At the tip of a small air cylinder, something has to press on the rim of a plastic moulding. Design that contact piece.

The cylinder's rod is a hexagon, 8 mm across flats, with two of its flats upright, facing the cylinder's sides, and an M5 thread in its end, 9.5 mm deep. Drawn in, it stands 3.5 mm out of the cylinder's front, which is 25 mm wide and 20 mm high. The piece must not touch that front, nor turn on the rod.

Spread the push over at least 50 mm of rim, half to each side of the rod, and leave nothing standing out of the pressing face. The push is 155 N at most. It may land on the piece's very end if the rim is uneven. Height up to 25 mm. Dry, indoors, 240 a year.

A flat bar across the rod does the job. I make it 56 mm long and 20 mm high, the height of the cylinder, milled from 6061-T6 and anodised.

A groove 8.1 mm wide and 1.5 mm deep crosses the back and fits over two flats of the rod, so one screw is enough and the plate can't turn. It leaves 3.5 − 1.5 = 2 mm between plate and cylinder.

The screw is a countersunk M5, so the pressing face stays clear. With 6 mm of thickness, an M5x12 reaches 7.5 mm into the rod.

Load on the very end bends the plate with 155 × 27.5 = 4.3 N m. Behind the groove 4.5 mm is left. Even with the countersink's full 11.2 mm taken off the height, that is 4263 / (8.8 × 4.5² / 6) = 144 MPa, below the alloy's yield of about 240 MPa. The corners have a 2 mm radius, and the front edges a 0.5 mm chamfer, to spare the moulding.

The part in CadQuery (millimetres):

```python
"""Jaw plate, drawn lying on its back: z = 0 is its back, 2 mm ahead of the cylinder's front, and it presses toward +z; x is its height, y its length."""

import cadquery as cq

UP = (True, True, False)
EDGE = 0.5
CLEARANCE = {3: 3.4, 4: 4.5, 5: 5.5, 6: 6.6}
FLAT_HEAD = {5: 11.2}  # ISO 10642
BODY_H = 20
ROD_HEX = 8
JAW_LENGTH = 56
JAW_T = 6
JAW_R = 2
JAW_GROOVE, JAW_GROOVE_DEPTH = ROD_HEX + 0.1, 1.5


jaw = (
    cq.Workplane("XY")
    .box(BODY_H, JAW_LENGTH, JAW_T, centered=UP)
    .edges("|Z")
    .fillet(JAW_R)
    .faces(">Z")
    .edges()
    .chamfer(EDGE)
)
groove = cq.Workplane("XY").box(BODY_H, JAW_GROOVE, JAW_GROOVE_DEPTH, centered=UP)
jaw = jaw.cut(groove)  # takes the flats of the rod
jaw = jaw.faces(">Z").workplane(origin=(0, 0, JAW_T)).cskHole(CLEARANCE[5], FLAT_HEAD[5], 90)

result = jaw
```
